- Anchors a wire spool hanger inside the top edge of a sheet-steel cabinet. One sits on the left side and one on the right, half a turn apart.
- Datum: midway between the hanger's legs, on the inner face of the cabinet's 1.5 mm flange; z from the legs' axes.
- The legs are 5 mm rod, 36 mm apart within 0.5, and enter level through the flange.
- The sheet folds inward 7.5 mm above the axes, with a 1.5 mm inside radius.
- The flange has 3.4 mm holes level with the legs' axes, at 27 and 80 mm on either side of the middle.
- A stiff corner post backs the flange from 86 mm onward, at one end only.
- A lamp starts 17.5 mm inward.
- A tube clip on top needs an M3 thread 8.5 mm inward and 8 mm to the left of the middle, seen from inside the cabinet.
- Load: a 1.25 kg spool, centred 69 mm outside the flange; at worst a person leans on the hanger's end, 100 N at 110 mm.

A person leaning on the hanger turns the flange with 100 x 0.11 = 11 N m, far more than a spool does. Sheet 1.5 mm thick would twist under that, so the anchor is a bar that spreads it: 6061 aluminium, 16 x 15 mm, sawn 230 mm long. It reaches 115 mm each way, which puts 29 mm of it behind the corner post on whichever side it is fitted. Its depth of 16 leaves 1.5 mm to the lamp, and one long edge is eased by 1.5 mm to lie in the fold.

Two 5.8 mm bores take the legs, since bent wire never stands exactly at 36. They lie 0.4 mm below the legs' axes. An M4 set screw from below lifts each leg against the top of its bore, so the play disappears and the height stays right.

Four blind M3 threads face the flange, and one on top takes the tube clip. All holes are drilled in a jig, then the bar is anodised.

The part in build123d (millimetres):

```python
"""Hanger block: x points outward, y along the flange, z up.

The sizes and lists below also serve the machine's other parts, and many comments speak of those.
Only HANGER_SECTION, HANGER_BLOCK and HOLES["Hanger block"] shape this one.
"""

import math
from typing import NamedTuple
from build123d import *

TRAVEL, OVERRUN = 250, 1  # the stops lie beyond the travel, so that the home switches trip first
X_ENDS = (-TRAVEL / 2 - OVERRUN, TRAVEL / 2 + OVERRUN)
Y_MIDDLE = -10
Y_ENDS = (Y_MIDDLE + X_ENDS[0], Y_MIDDLE + X_ENDS[1])
HALF, WALL, PANE, POST_T = 220, 2, 2, 2
POST_OUT = HALF - WALL - PANE
POST_IN = POST_OUT - POST_T
HANDLE_PITCH = 70
SKIN = 1.5  # floor, top frame, shrouds and head cover
FLOOR_Z = 81
FLOOR_UNDER = FLOOR_Z - SKIN
TOP_Z = 525
FLOOR_SCREW_Z, DECK_SCREW_Z, TOP_SCREW_Z = 69, 432, 515
SIDE_SCREWS = [(150, FLOOR_SCREW_Z), (200, FLOOR_SCREW_Z), (158, DECK_SCREW_Z), (190, DECK_SCREW_Z), (205, TOP_SCREW_Z)]
END_SCREWS = [(200, FLOOR_SCREW_Z), (205, TOP_SCREW_Z)]
HOOD_WALL = 1.8
HOOD_MAGNET, HOOD_MAGNET_AT = (6, 2), (160, 189)  # 4 x 4 N on the top frame, against 3 N from the guide tubes
CORNER_BLOCK_H = 5
ROD = 5
HANGER_HALF = 18
HANGER_BLOCK, HANGER_SCREW_YS = (16, 230, 15), (-80, -27, 27, 80)  # long, to take the spool's moment to the corner
HANGER_HOLE = 5.8  # ISO 273 coarse, as the bent legs stand 0.5 nearer or further apart; the set screws lift each leg against the top of its bore
FACE_SCREWS, CASE_SCREW = [(-176, 513), (-122, 479.5)], (-122, 513)
CORD_D = 6
HARNESS_D, TUBE_D, TUBE_CLIP_X = 8, 4, 204
RAIL_PITCH = 25
BLOCK_L = 45.4
BLOCK_H = 13
BLOCK_HOLES = 20
RAIL_SCREWS = [s * RAIL_PITCH * k for s in (-1, 1) for k in (1.5, 3.5, 5.5)]
STOP_OFFSET = 10
CLINCH_D = 4.2
PRESS = 0.02
MOTOR_HOLES = 31
Z_RAIL_Y, Z_RAIL_Z, Z_BLOCK_Z = 153, 249, 350
Z_RAIL_SCREWS = [Z_RAIL_Z + 3 * RAIL_PITCH * k for k in range(-2, 3)]
SCREW_X = 186
HOUSING, HOUSING_EAR, HOUSING_SCREW = (20, 36, 8), 3, 13.5
NUT_HOLES = 16
RISER_H = 14.5
STEEL = 2  # decks and carrier
CARRIER_Z = 335
TRAY_T = 2
TRAY_Y = (-186, 146)
BED_Y = sum(TRAY_Y) / 2
BAR = (14, 322, 8)
BAR_SCREW_X = 152.5
BAR_PITCH = 240
BED_LEAD_X = 120
BED_CLIP_Y = 158
DECK_Z = 421
DECK_IN = 164
Y_RAIL_X = 183
BEAM_Z = DECK_Z + BLOCK_H
BEAM_T = 5
BEAM_TOP = BEAM_Z + BEAM_T
MOTOR_X = 175
FRONT_IDLER_Y = -180
BELT_Z = 445
BELT_PITCH = 2
BELT_BACK = 0.38
BELT_TIP = 0.95
BELT_RUN = 16.5  # its runs from the beam's middle
PULLEY_TEETH = 20
PULLEY_R = PULLEY_TEETH * BELT_PITCH / (2 * math.pi)
IDLER_D = 13
IDLER_TRACK = (1, 8)
SPACER_H = 1.5
IDLER_Z = BELT_Z - sum(IDLER_TRACK) / 2
BEAM_IDLER_X, BEAM_IDLER_Y = MOTOR_X - PULLEY_R - IDLER_D / 2 - BELT_BACK, BELT_RUN + IDLER_D / 2 + BELT_BACK
FRONT_IDLER_X = MOTOR_X - PULLEY_R + IDLER_D / 2 + BELT_TIP
SWITCH_T = 6.4
SWITCH_HOLES = 9.5
SWITCH_PRESSED = 8
PLATE_Z, PLATE = BEAM_TOP + BLOCK_H, (54, 80, 5)
PLATE_TOP = PLATE_Z + PLATE[2]
NOZZLE_Y = 25
SINK_HALF = 14
SINK_H = 29
SINK_SCREWS = [(-8, 0.5), (8, 0.5)]
PATH_D = 2
THROAT_SCREW_Z = 7
HOT_HALF = 10
HOT_H = 11
HOT_BORE_Z = 7
HEATER_Y = -7.7
SENSOR_Y = 5.8
HOT_SCREW_X = -7
FEED_AXIS, FEED_FACE, FEED_WALL, FEEDER_H = (6.2, 23), 13, 4, 50.5
GUIDE_Y = (-4, 17)
GUIDE_GAP = 14
FEEDER_FOOT = (-19, 5.5)
FEEDER_SCREWS, COVER_SCREW_Y, WIRE_HOLE, WIRE_HOLE_AT = [(-15.5, 0), (-15.5, 9.5)], 11, 8, (-21, -9)  # the cartridge passes its grommet
SPIGOT_D = 5
WHEEL_D, WHEEL_X, WHEEL_SCREW_X = 11, (-9, 4), -5.5
LEVER_X = (3.5, 8.9)
PINCH_Y = -5.6
TENSION_Z = 44
PIVOT = (FEED_AXIS[0] - MOTOR_HOLES / 2, FEED_AXIS[1] - MOTOR_HOLES / 2)
BUSH_D = 5
CLAMP_X = 19.5
CLAMP_H = 12
CLAMP_SCREW_Y = -21.2
HEAD_FAN, FAN_Z = (30, 10, 24, 27.6), 434
FAN, FAN_T, FAN_HOLES, FAN_BORE = HEAD_FAN
SHROUD_HALF = 26.5
SHROUD_SCREW_X = 8
HEAD_COVER = (100, 82)
X_SWITCH_AT = (-30.5, -12.5)
X_STRIKER_AT = (X_ENDS[0] + X_SWITCH_AT[0] - SWITCH_PRESSED - 2, -7)
Y_STOPS = (Y_ENDS[0] - (BLOCK_L + CLINCH_D) / 2, Y_ENDS[1] + (BLOCK_L + CLINCH_D) / 2)
X_STOP = X_ENDS[1] + BLOCK_L / 2 + 2
Z_SWITCH_Y, Z_SWITCH_Z = -55, 407
STRIKER_AT = (-DECK_IN - STEEL - SWITCH_T / 2, Z_SWITCH_Y - 6)
CHAIN_Z = 485
CHAIN_SCREWS = (13, 23)
CHAIN_FIXED_X, CHAIN_HEAD_X = 70, 14  # with the head at the rear left the bend stays 6 off the post
ANCHOR_SCREW_X, ANCHOR_SCREW_Z = 40, 506
ANCHOR_CLIP_X = 114
PITCH = {2: 0.4, 3: 0.5, 4: 0.7, 6: 1}
CLEAR = {2: 2.4, 3: 3.4, 4: 4.5}
UP, DOWN, LEFT, RIGHT, FRONT, BACK = (0, 0, 1), (0, 0, -1), (-1, 0, 0), (1, 0, 0), (0, -1, 0), (0, 1, 0)
SIDES = (-1, 1)


class Bore(NamedTuple):
    """A drilled hole from its mouth. A blind one runs on as a core hole and ends in the drill's point."""
    at: tuple
    along: tuple
    d: float
    depth: float
    tapped: bool = False
    blind: bool = False
    reamed: bool = False

    @property
    def core(self):
        return self.d - PITCH[self.d] if self.tapped else self.d

    @property
    def drilled(self):
        return self.depth + 3 * PITCH[self.d] if self.tapped and self.blind else self.depth


def tap(at, along, d, depth, blind=False):
    return Bore(at, along, d, depth, True, blind)


def drill(bores):
    """Cuts the holes from the part that is being built."""
    cutters = []
    for b in bores:
        cutters.append(Solid.make_cylinder(b.d / 2, b.depth, Plane(b.at, z_dir=b.along)))
        if b.blind:
            end = Plane(b.at, z_dir=b.along).offset(b.drilled)
            cutters[-1] = cutters[-1].fuse(Solid.make_cylinder(b.core / 2, b.drilled, Plane(b.at, z_dir=b.along)), Solid.make_cone(b.core / 2, 0, 0.3 * b.core, end))
    add(cutters, mode=Mode.SUBTRACT)


def outline(points):
    """A closed outline in the sketch that is being built; a third number rounds that corner."""
    face = Face(Wire.make_polygon([p[:2] for p in points]))
    for x, y, r in (p for p in points if len(p) == 3):
        face = face.fillet_2d(r, [face.vertices().sort_by_distance((x, y, 0))[0]])
    return face if face.normal_at().Z > 0 else -face


def square(a, b=None):
    """The four corners of a hole pattern."""
    return [(sx * a / 2, sy * (b or a) / 2) for sx in SIDES for sy in SIDES]


def clinch(at, along, t=SKIN):
    """The hole for a clinch nut, which sits at its far end."""
    return Bore(at, along, CLINCH_D, t)


def rim_nuts(z, level):
    """For the posts' screws, in the flanges of a pan whose underside lies at level."""
    holes = [clinch((sx * POST_IN, sy * y, h - level), (-sx, 0, 0)) for y, h in SIDE_SCREWS if h == z for sx in SIDES for sy in SIDES]
    return holes + [clinch((sx * x, sy * POST_IN, h - level), (0, -sy, 0)) for x, h in END_SCREWS if h == z for sx in SIDES for sy in SIDES]


HOLES, CLINCHES = {}, {}  # each piece's drilled holes and clinch nuts, in its own coordinates


def post_nuts(hand):
    return [clinch((hand * POST_IN, Z_RAIL_Y, z), (hand, 0, 0), POST_T) for z in Z_RAIL_SCREWS]


CLINCHES["Right post"] = CLINCHES["Display post"] = post_nuts(1)
CLINCHES["Left post"] = post_nuts(-1)
CLINCHES["Floor"] = rim_nuts(FLOOR_SCREW_Z, FLOOR_UNDER) + [clinch((s * SCREW_X, k * HOUSING_SCREW, SKIN), DOWN) for s in SIDES for k in SIDES]
TOP_UNDER = TOP_Z - SKIN
TUBE_CLIP_OFFSET = TUBE_D / 2 + 6
CLINCHES["Top frame"] = (rim_nuts(TOP_SCREW_Z, TOP_UNDER) + [clinch((x, -POST_IN, z - TOP_UNDER), BACK) for x, z in (FACE_SCREWS[0], CASE_SCREW)]
                         + [clinch((s * ANCHOR_SCREW_X, POST_IN - SKIN, ANCHOR_SCREW_Z - TOP_UNDER), BACK) for s in SIDES])
CLIP_REACH = HARNESS_D / 2 + 6
CLINCHES["Chain anchor"] = [clinch((x, z, STEEL), DOWN, STEEL) for x, z in [(CHAIN_FIXED_X + x, CHAIN_Z) for x in CHAIN_SCREWS] + [(ANCHOR_CLIP_X, CHAIN_Z + CLIP_REACH)]]
HOLES["Guide pin"] = [tap((0, 0, 0), UP, 4, 9.5, blind=True)]
HOLES["Handle"] = [tap((s * HANDLE_PITCH / 2, 0, 0), UP, 3, 7, blind=True) for s in SIDES]
HOLES["Hood"] = [Bore((x, y, HOOD_WALL), DOWN, HOOD_MAGNET[0] + 0.1, HOOD_WALL) for x, y in square(*[2 * v for v in HOOD_MAGNET_AT])]
HOLES["Corner block"] = [tap((0, 0, 0), UP, 3, CORNER_BLOCK_H)]
HANGER_SECTION = [(-HANGER_BLOCK[0], -HANGER_BLOCK[2] / 2), (0, -HANGER_BLOCK[2] / 2), (0, HANGER_BLOCK[2] / 2 - SKIN), (-SKIN, HANGER_BLOCK[2] / 2), (-HANGER_BLOCK[0], HANGER_BLOCK[2] / 2)]
HOLES["Hanger block"] = ([Bore((0, s * HANGER_HALF, (ROD - HANGER_HOLE) / 2), LEFT, HANGER_HOLE, HANGER_BLOCK[0]) for s in SIDES] + [tap((0, y, 0), LEFT, 3, 8, blind=True) for y in HANGER_SCREW_YS]
                         + [tap((-HANGER_BLOCK[0] / 2, s * HANGER_HALF, -HANGER_BLOCK[2] / 2), UP, 4, HANGER_BLOCK[2] / 2 - 1.4) for s in SIDES]
                         + [tap((TUBE_CLIP_X - POST_IN + SKIN, TUBE_CLIP_OFFSET, HANGER_BLOCK[2] / 2), DOWN, 3, 6, blind=True)])
HOLES["Bearing housing"] = [Bore((0, s * HOUSING_SCREW, HOUSING_EAR), DOWN, CLEAR[3], HOUSING_EAR) for s in SIDES] + [Bore((0, 0, HOUSING[2]), DOWN, 13, HOUSING[2])]
NUT_SCREWS = [(NUT_HOLES / 2 * math.cos(a), NUT_HOLES / 2 * math.sin(a)) for a in (math.radians(45 + 90 * k) for k in range(4))]
HOLES["Nut riser"] = [tap((x, y, RISER_H), DOWN, 3, RISER_H) for x, y in NUT_SCREWS]
CARRIER_UNDER = CARRIER_Z - STEEL
BED_CLIP_AT = (BED_LEAD_X - CORD_D / 2 - 6, BED_CLIP_Y)
HOLES["Carrier"] = [Bore((s * SCREW_X + x, y, STEEL), DOWN, 3.6, STEEL) for s in SIDES for x, y in NUT_SCREWS] + [Bore((*STRIKER_AT, STEEL), DOWN, CLEAR[4], STEEL)]
CLINCHES["Carrier"] = [clinch((*BED_CLIP_AT, STEEL), DOWN, STEEL)]
BRACKET_Z = CARRIER_UNDER - STEEL
HOLES["Block bracket"] = [Bore((0, y, Z_BLOCK_Z + z - BRACKET_Z), LEFT, CLEAR[3], STEEL) for y, z in square(BLOCK_HOLES)]
BAR_SCREWS = [(sx * BAR_SCREW_X, BED_Y + sy * BAR_PITCH / 2) for sx in SIDES for sy in SIDES]
HOLES["Tray"] = CLINCHES["Tray"] = [clinch((x, y, TRAY_T), DOWN, TRAY_T) for x, y in BAR_SCREWS]
HOLES["Glass bar"] = [Bore((0, s * BAR_PITCH / 2, BAR[2]), DOWN, CLEAR[3], BAR[2]) for s in SIDES]
DECK_UNDER = DECK_Z - STEEL


def deck_nuts(hand):
    holes = [clinch((hand * Y_RAIL_X, Y_MIDDLE + y, STEEL), DOWN, STEEL) for y in RAIL_SCREWS]
    return holes + [clinch((hand * POST_IN, s * y, z - DECK_UNDER), (-hand, 0, 0), STEEL) for y, z in SIDE_SCREWS if z == DECK_SCREW_Z for s in SIDES]


def deck_holes(hand):
    holes = [Bore((hand * FRONT_IDLER_X, FRONT_IDLER_Y, STEEL), DOWN, CLEAR[3], STEEL)] + [Bore((hand * (Y_RAIL_X - STOP_OFFSET), y, STEEL), DOWN, CLINCH_D, STEEL) for y in Y_STOPS]
    if hand < 0:
        holes += [Bore((-DECK_IN, Z_SWITCH_Y + s * SWITCH_HOLES / 2, Z_SWITCH_Z - DECK_UNDER), LEFT, CLEAR[2], STEEL) for s in SIDES]
    return holes


HOLES["Right deck"], HOLES["Left deck"] = deck_holes(1), deck_holes(-1)
CLINCHES["Right deck"], CLINCHES["Left deck"] = deck_nuts(1), deck_nuts(-1)
BEAM_IDLERS = square(2 * BEAM_IDLER_X, 2 * BEAM_IDLER_Y)
BEAM_SCREWS = [(s * Y_RAIL_X + x, y) for s in SIDES for x, y in square(BLOCK_HOLES)]
HOLES["Beam"] = ([tap((x, y, BEAM_T), DOWN, 3, BEAM_T) for x, y in [(x, 0) for x in RAIL_SCREWS] + BEAM_IDLERS] + [Bore((x, y, BEAM_T), DOWN, CLEAR[3], BEAM_T) for x, y in BEAM_SCREWS]
                 + [Bore((x, y, BEAM_T), DOWN, 4 - PRESS, BEAM_T, reamed=True) for x, y in [(s * X_STOP, STOP_OFFSET) for s in SIDES] + [X_STRIKER_AT]])
IDLER_POST_H = IDLER_Z - SPACER_H - DECK_Z
HOLES["Idler post"] = [tap((0, 0, IDLER_POST_H), DOWN, 3, 6, blind=True), tap((0, 0, 0), UP, 3, 7, blind=True)]


def on_modules(points):
    """Points of the front module and their twins on the rear one, from the head's middle."""
    return [(s * x, s * (y - NOZZLE_Y)) for s in (1, -1) for x, y in points]


CLAMP_SCREWS = [(s * CLAMP_X, CLAMP_SCREW_Y) for s in SIDES]
PLATE_SCREWS = square(BLOCK_HOLES) + on_modules(SINK_SCREWS)
HOLES["Head plate"] = ([Bore((x, y, PLATE[2]), DOWN, d, PLATE[2]) for points, d in ((PLATE_SCREWS, CLEAR[3]), (on_modules([WIRE_HOLE_AT]), WIRE_HOLE)) for x, y in points]
                       + [Bore((x, y, PLATE[2]), DOWN, SPIGOT_D, PLATE[2], reamed=True) for x, y in on_modules([(0, 0)])]
                       + [tap((X_SWITCH_AT[0], X_SWITCH_AT[1] + s * SWITCH_HOLES / 2, PLATE[2]), DOWN, 2, PLATE[2]) for s in SIDES]
                       + [tap((x, y, PLATE[2]), DOWN, 3, PLATE[2]) for x, y in on_modules(FEEDER_SCREWS) + CLAMP_SCREWS]
                       + [tap((k * SHROUD_SCREW_X, s * PLATE[1] / 2, PLATE[2] / 2), (0, -s, 0), 3, 6, blind=True) for s in SIDES for k in SIDES])
HOLES["Belt clamp"] = [Bore((0, CLAMP_SCREW_Y, 0), DOWN, 3.2, CLAMP_H)]
HOLES["Heat sink"] = ([Bore((0, 0, -SINK_H), UP, SPIGOT_D, SINK_H, reamed=True), tap((SINK_HALF, 0, THROAT_SCREW_Z - SINK_H), LEFT, 4, SINK_HALF - 2)]
                      + [tap((x, y, 0), DOWN, 3, 6, blind=True) for x, y in SINK_SCREWS])
HOLES["Heater block"] = [tap((0, 0, HOT_H), DOWN, 6, HOT_H), Bore((-HOT_HALF, HEATER_Y, HOT_BORE_Z), RIGHT, 6, 2 * HOT_HALF, reamed=True), Bore((-HOT_HALF, SENSOR_Y, HOT_BORE_Z), RIGHT, 3.1, 2 * HOT_HALF),
                         tap((HOT_SCREW_X, HEATER_Y, 0), UP, 3, 4.8), tap((HOT_SCREW_X, SENSOR_Y, 0), UP, 3, 6.7)]
FEED_PLATE_X = FEED_FACE - FEED_WALL
GUIDE_ZS = ((0, FEED_AXIS[1] - GUIDE_GAP / 2), (FEED_AXIS[1] + GUIDE_GAP / 2, FEEDER_H))
FEED_SCREWS = [(FEED_AXIS[0] + y, FEED_AXIS[1] + z) for y, z in square(MOTOR_HOLES)]  # the first is the lever's pivot
TENSION_X, TUBE_SEAT = sum(LEVER_X) / 2, 8  # the PTFE tube screws into an M4 thread
HOLES["Feeder"] = ([Bore((FEED_PLATE_X, y, z), RIGHT, CLEAR[3], FEED_WALL) for y, z in FEED_SCREWS] + [Bore((FEED_PLATE_X, *FEED_AXIS), RIGHT, 10, FEED_WALL)]
                   + [Bore((0, 0, 0), UP, SPIGOT_D, GUIDE_ZS[0][1], reamed=True), Bore((0, 0, FEEDER_H), DOWN, PATH_D, FEEDER_H - GUIDE_ZS[1][0]), tap((0, 0, FEEDER_H), DOWN, TUBE_D, TUBE_SEAT, blind=True)]
                   + [Bore((x, y, 0), UP, CLEAR[3], FEEDER_FOOT[1]) for x, y in FEEDER_SCREWS]
                   + [tap((0, COVER_SCREW_Y, FEEDER_H), DOWN, 3, 6, blind=True), tap((TENSION_X, GUIDE_Y[0], TENSION_Z), BACK, 3, 8, blind=True)])
LEVER_BACK, LEVER_T = GUIDE_Y[0] - 5, LEVER_X[1] - LEVER_X[0]
HOLES["Lever"] = [Bore((*PIVOT, LEVER_T), DOWN, BUSH_D, LEVER_T, reamed=True), tap((PINCH_Y, FEED_AXIS[1], LEVER_T), DOWN, 3, LEVER_T), Bore((LEVER_BACK, TENSION_Z, LEVER_T / 2), RIGHT, 3.6, 5)]
HOLES["Feed wheel"] = [tap((0, WHEEL_D / 2, WHEEL_X[1] - WHEEL_SCREW_X), FRONT, 3, 3.6)]
CLINCHES["Shroud"] = [clinch((x, y, SKIN), DOWN) for x, y in square(FAN_HOLES)]
HOLES["Shroud"] = [Bore((SHROUD_HALF, PLATE_Z - SINK_H + THROAT_SCREW_Z - FAN_Z, NOZZLE_Y - PLATE[1] / 2), LEFT, 4, SKIN)]  # for the key that levels the nozzle
COVER_Z = PLATE_TOP + FEEDER_H
CLINCHES["Head cover"] = [clinch((CHAIN_HEAD_X + x, HEAD_COVER[1] / 2, CHAIN_Z - COVER_Z), FRONT) for x in CHAIN_SCREWS]

with BuildPart() as holder:
    with BuildSketch(Plane.XZ):
        add(outline(HANGER_SECTION))
    extrude(amount=HANGER_BLOCK[1] / 2, both=True)
    drill(HOLES["Hanger block"])

result = holder.part
```
